When a magnetic window cleaner is put away, its two halves cling together. This loose part goes between them so that a person can part them again. 100,000 a year, and it must cost next to nothing.

- Each half offers two flat faces, 42.5 × 32.5 mm, centred 30 mm either side of its middle and set back 0.8 mm from its wiping plane.
- Across from the line through those faces, a felt pad begins at 18.9 mm on one side and a hard bar at 16.9 mm on the other. Neither may be loaded in storage. Rubber lips stand 0.8 mm past the wiping plane.
- The halves pull with 290 N when their wiping planes touch, and with 51 N at 18 mm apart. Stored, they should hold firmly, but with less than 100 N.
- They are twisted apart on it, often wet.
- It must not scratch, soak up water or take a lasting set.

Pull falls steeply with distance. At 15 mm thick, the spacer keeps the wiping planes 15 − 2 × 0.8 = 13.4 mm apart. That leaves an estimated 73 N: under the limit, yet enough to keep the bundle together. The lips are well clear of each other.

It is 100 mm long, so it bears on both flat faces of a half, and 30 mm wide. Its edges lie 15 mm from the centre line, which misses the bar by 1.9 mm and the pad by 3.9 mm. Only the flat faces carry load.

The material is closed-cell polyethylene foam of 100 kg/m³, which takes up no water and can't scratch. The pressure is about 73 N on 2,150 mm², or 34 kPa; its set after long storage is to be tested. The section is constant, with 2 mm corners, so it is extruded and cut to length, with no tool beyond a die.

CAD program (CadQuery, mm):

```python
"""Spacer. Firm closed-cell foam. Between the halves it bears on the magnet pockets alone, so pads, bars and lips rest unloaded."""

import cadquery as cq

MAGNET_L = 40
MAGNET_W = 30
MAGNET_PITCH = 60
PLATE_L = MAGNET_PITCH + MAGNET_L
SPACER_L, SPACER_W, SPACER_T, SPACER_R = PLATE_L, MAGNET_W, 15, 2  # the storage spacer

result = cq.Workplane("XY").box(SPACER_L, SPACER_W, SPACER_T).edges("|X").fillet(SPACER_R)
```
